At each end of a robot's beam stands an upright steel eye, 12.7 mm thick with a foot 57 mm long. It does two jobs: a crane lifts the robot by it, and a buffer on its inner side stops the carriage. Please design the foot plate between eye and beam.

Each eye takes half of 280 kg when lifted. The carriage, 114 kg, may run into the buffer at 0.25 m/s, 37 mm above your plate. The beam's top wall is 6.35 mm steel. From the eye's centre line there are 28 mm to a rail seat on one side, and from the plate's middle 46 mm to the beam's end. The plate has to come off when guide blocks are changed, since they slide out over the end. 800 a year.

The plate must come off, so the eye is welded to it and four M6 screws hold it to the beam. I cut it by laser from 9.53 mm S235, 88 x 54 mm with 4 mm corners; S235 welds readily to the eye.

The screw holes lie 18 mm either side of the eye. That leaves 6.6 mm between a screw head and the eye's flank for the weld, and 5.7 mm of metal outside each hole.

In a lift the plate bends between eye and screws. Half of 1,370 N on an 11.6 mm lever, over 88 x 9.53² / 6 mm³, is 6 MPa. Even a hard jerk on the sling stays far below yield. The 6.6 mm holes are drilled in a jig to match the beam.

The part in CadQuery (millimetres):

```python
"""Stop base."""

import cadquery as cq

PLATE_FLAT = 9.53
CLEAR = {3: 3.4, 4: 4.5, 5: 5.5, 6: 6.6, 8: 9, 10: 11}
STOP_L = 88
STOP_W = 54
STOP_HOLES = [(x, y) for x in (-4, 34) for y in (-18, 18)]


def make_stop_base():
    return (
        cq.Workplane("XY")
        .rect(STOP_L, STOP_W)
        .extrude(PLATE_FLAT)
        .edges("|Z")
        .fillet(4)
        .cut(
            cq.Workplane("XY")
            .pushPoints(STOP_HOLES)
            .circle(CLEAR[6] / 2)
            .extrude(PLATE_FLAT)
        )
    )


result = make_stop_base()
```
